Each of these grips one flat blade of a mains plug and passes up to 15 A to a round copper wire, 2.4 mm thick. Datum: the centre of the floor it rests on, z toward the plug. The blade is 6.35 mm wide in y and 1.40 to 1.65 mm thick in x; it enters through a slot 2.2 mm wide at z = 19.6 and its tip stops at z = 5.1.

The room is 7.8 mm in x and 9.2 in y. At both y ends a ledge, 0.91 mm above the floor and 0.6 deep, can hold the contact down over a width of 4.5 mm. The way out is a slot through the floor at y = -6.4, 7 x 1.1 mm. Its edge toward the room is sloped off at 45° from y = -5.2, over a width of 4.5 mm, to make way for a bend. The wire runs along y, its axis at x = 0, z = -8, and is laid in from below. Two such contacts together must hold a plug with at least 13 N, and must not need more than 67 N with the earth pin's share. Need: 360,000 a year.

A spring that carries current points to half-hard brass. I take 0.91 mm C260 strip, stamped and formed in a progressive die, then tinned for soldering.

It is a hairpin with two leaves, 8 mm wide and about 13 mm long. The throat is set to 0.3 mm, so a blade opens it by 1.1 to 1.35 mm. I estimate 19 to 23 N a leaf, still to be tested. At a friction of 0.2 two contacts hold with 4 x 19 x 0.2 = 15 N. The lips flare to 3.7 mm, wider than the 2.2 mm slot, so a blade can't miss them.

The flat root runs out under both ledges, which take the plug's pull. On one side it turns down into a tab. The neck there is 4.3 x 0.91 mm, which gives 3.8 A/mm² at 15 A. The tab ends in a fork with a 2.5 mm slot, open downward. Its two tines together have the neck's section, and are pinched over the wire before soldering.

The model, in FreeCAD:

```python
"""Blade contact."""

import FreeCAD as App
import Part
from FreeCAD import Vector
from math import cos, radians, sin

ROOM_PLAY = 0.6
LEDGE = 0.6
CONTACT_T, CONTACT_R = 0.91, 0.75  # half-hard brass strip, and the radius of its bends


class Contact:
    def __init__(self, root, width, lean, throat, eye):  # root: the flat between the leaves; eye: the tab's length to the bus
        self.root, self.width, self.lean, self.throat, self.eye = root, width, lean, throat, eye


BLADE = Contact(4.3, 8, 12, 0.3, 8)  # a leaf presses a 1.4 to 1.65 blade with 19 to 23 N
FLARE_L, FLARE_OUT = 3, 30
NECK_W, FORK_L, TINE, FORK_SLOT = BLADE.root, 8.5, 3, 2.5  # the neck carries 15 A
FORK_W = NECK_W + FORK_SLOT


def turn(radius, start, end):
    """Step from end to end of an arc that turns the heading from start to end, in degrees."""
    a, b = radians(start), radians(end)
    r = radius if end > start else -radius
    return Vector(r * (sin(b) - sin(a)), 0, r * (cos(a) - cos(b)))


def outline(start, steps):
    """Closed face along XZ from lines (length, heading) and arcs (radius, heading, new heading)."""
    edges, p = [], start
    for step in steps:
        if len(step) == 2:
            length, heading = step
            q = p + Vector(length * cos(radians(heading)), 0, length * sin(radians(heading)))
            edges.append(Part.LineSegment(p, q).toShape())
        else:
            radius, a, b = step
            q = p + turn(radius, a, b)
            edges.append(Part.Arc(p, p + turn(radius, a, (a + b) / 2), q).toShape())
        p = q
    edges.append(Part.LineSegment(p, start).toShape())
    return Part.Face(Part.Wire(edges))


def root_end(c):
    """A contact's root is flat so far to each side of its middle; then the tab bends down."""
    return c.width / 2 + ROOM_PLAY + LEDGE


def tab_y(c):
    return -root_end(c) - CONTACT_R - CONTACT_T / 2


def leaf_length(c):
    """The straight of a leaf that brings it from the root bend to the throat."""
    r, lean = CONTACT_R + CONTACT_T / 2, radians(c.lean)
    return (c.root / 2 + r * (2 * cos(lean) - 1) - (c.throat + CONTACT_T) / 2) / sin(lean)


c = BLADE

t = CONTACT_T
inner, outer = CONTACT_R, CONTACT_R + t
leaf, flare = 90 + c.lean, 90 - FLARE_OUT  # headings

half = outline(Vector(0, -c.width / 2, 0), [
    (c.root / 2, 0),
    (outer, 0, leaf),
    (leaf_length(c), leaf),
    (inner, leaf, flare),
    (FLARE_L, flare),
    (t, flare + 90),
    (FLARE_L, flare + 180),
    (outer, flare + 180, leaf + 180),
    (leaf_length(c), leaf + 180),
    (inner, leaf + 180, 180),
    (c.root / 2, 180),
]).extrude(Vector(0, c.width, 0))
clip = half.fuse(half.mirror(Vector(0, 0, 0), Vector(1, 0, 0)))

tab_end = FORK_L - TINE - c.eye
tab = outline(Vector(root_end(c), -NECK_W / 2, 0), [
    (t, 90),
    (2 * root_end(c), 180),
    (outer, 180, 270),
    (-inner - tab_end, 270),
    (t, 0),
    (-inner - tab_end, 90),
    (inner, 90, 0),
]).extrude(Vector(0, NECK_W, 0))
tab = tab.rotated(Vector(0, 0, 0), Vector(0, 0, 1), 90)

fork_z = -c.eye - TINE
slot = Part.makeBox(FORK_SLOT, 2 * t, 2 * TINE, Vector(-FORK_SLOT / 2, tab_y(c) - t, fork_z - TINE))
slot = slot.fuse(Part.makeCylinder(FORK_SLOT / 2, 2 * t, Vector(0, tab_y(c) - t, fork_z + TINE), Vector(0, 1, 0)))
fork = Part.makeBox(FORK_W, t, FORK_L, Vector(-FORK_W / 2, tab_y(c) - t / 2, fork_z)).cut(slot)

result = clip.fuse(tab).fuse(fork).removeSplitter()
Part.show(result)
```
